To change a valve actuator to hand drive, the user swings a flat lever under its housing, and the lever lifts a shaft. Positions are x, y in mm from the pivot, seen from above; heights are from the two bosses it lies against.

- Two shoulder screws, 4 mm across, at (0, 0) and (-17, -4), each with a 0.5 mm wave washer. There is 2.1 mm between boss and screw head.
- The shaft, 6 mm with a rounded tip, stands at (-27.5, -10). Its tip must rise from -4.4 to 0 and stay there unaided against a 24 N spring, or against 44 N while the handwheel's sprung shaft still rides on top of it, before the two engage.
- Swing: 24° anticlockwise, with a stop at both ends.
- The user pushes with bare fingers, up to 50 N, near the housing's corner, about 57 mm from the pivot.
- Room: the housing's floor is at +0.5 and the valve's flange at -9.5. A 14 mm boss stands at (-34.7, -31.3).
- Wet surroundings; 5,000 a year.

One piece of 1.5 mm sheet can be lever, ramp and finger tab. I choose 420 stainless, as the shaft's tip rubs on it and it sits in the wet.

The ramp is a 9 mm wide tongue bent down 30°. Its upper face falls 4.8 mm, so its end starts 0.4 mm below the shaft's tip and slides under it. After 24° the shaft stands on the flat plate, nearly 2 mm past the bend. The spring then pushes straight down and can't drive the lever back.

Without friction, the push at the tab is at most 44 x tan 30° x 29 / 57 = 13 N.

The lever turns on a 4.3 mm hole. A curved slot of the same width runs round the second screw; its ends are the two stops, and that screw also supports the plate close to the ramp.

The tab is 9.5 mm wide and bent down 90°, with 2 mm corner radii for the fingers. Both bends have a 2.5 mm inside radius. The fingers push on the sheet's 1.5 mm edge, which could cut them if it were left sharp from blanking. So the piece is tumbled until its edges are about 0.3 mm round, all over; the program leaves this rounding out.

The part in CadQuery (millimetres):

```python
"""Declutch lever. z = 0 is the plate's underside; its upper face, at z = 1.5, lies against the bosses.
Edges are drawn sharp; the piece is tumbled until they are about 0.3 mm round."""

from math import atan2, cos, degrees, radians, sin
import cadquery as cq

LEVER_T = 1.5
LEVER_SWING = 24
RAMP = 30


def polar(r, angle):
    return cq.Vector(r * cos(radians(angle)), r * sin(radians(angle)))


def way(v):
    return degrees(atan2(v.y, v.x))


LEVER_GUIDE = cq.Vector(-17, -4)
LEVER_BEND = 2.5
LEVER_HOLE = 4.3
LEVER_LEGS = [((-28.5, 0.2), 270, 9, RAMP, 8.5, 1), ((-53, -3), 200, 9.5, 90, 3, 2)]  # root, way, width, bend, length, corner


def bent_leg(leg, t, r):
    """A leg of sheet that bends down from a plate lying on z = 0."""
    root, heading, width, angle, length, corner = leg
    centre = cq.Vector(0, -r)
    straight = polar(length, -angle)
    inner = centre + polar(r, 90 - angle)
    outer = centre + polar(r + t, 90 - angle)
    end = (inner + outer) * 0.5 + straight
    return (
        cq.Workplane("XZ")
        .moveTo(0, 0)
        .lineTo(0, t)
        .threePointArc(centre + polar(r + t, 90 - angle / 2), outer)
        .polyline([outer + straight, inner + straight, inner], includeCurrent=True)
        .threePointArc(centre + polar(r, 90 - angle / 2), (0, 0))
        .close()
        .extrude(width / 2, both=True)
        .faces(cq.selectors.NearestToPointSelector((end.x, 0, end.y)))
        .edges()
        .filter(lambda e: e.Length() < t + 0.01)
        .fillet(corner)
        .rotate((0, 0, 0), (0, 0, 1), heading)
        .translate((root[0], root[1], 0))
    )


def arc_slot(r, start, end, width, height):
    """A round-ended slot along an arc about the origin."""
    h, middle = width / 2, (start + end) / 2
    first = polar(r + h, start)
    return (
        cq.Workplane("XY")
        .moveTo(first.x, first.y)
        .threePointArc(polar(r + h, middle), polar(r + h, end))
        .threePointArc(polar(r, end) + polar(h, end + 90), polar(r - h, end))
        .threePointArc(polar(r - h, middle), polar(r - h, start))
        .threePointArc(polar(r, start) + polar(h, start - 90), first)
        .close()
        .extrude(height)
    )


def lever_plate():
    (ramp, _, ramp_w, *_), (tab, heading, tab_w, *_) = LEVER_LEGS
    left, right, relief = ramp[0] - ramp_w / 2, ramp[0] + ramp_w / 2, ramp[1] + 0.5
    outline = [
        (0, 6.5), (-38, 6.5), cq.Vector(*tab) + polar(tab_w / 2, heading - 90), cq.Vector(*tab) + polar(tab_w / 2, heading + 90), (-37, relief),
        (left, relief), (left, ramp[1]), (right, ramp[1]), (right, relief), (-22.3, relief), (-21, -12), (0, -6.5),
    ]
    return (
        cq.Workplane("XY")
        .polyline(outline)
        .close()
        .extrude(LEVER_T)
        .union(cq.Workplane("XY").circle(6.5).extrude(LEVER_T))
        .cut(cq.Workplane("XY").circle(LEVER_HOLE / 2).extrude(LEVER_T))
        .cut(arc_slot(LEVER_GUIDE.Length, way(LEVER_GUIDE) - LEVER_SWING + 0.45, way(LEVER_GUIDE) - 0.45, LEVER_HOLE, LEVER_T))
    )


result = lever_plate()
for leg in LEVER_LEGS:
    result = result.union(bent_leg(leg, LEVER_T, LEVER_BEND))
```
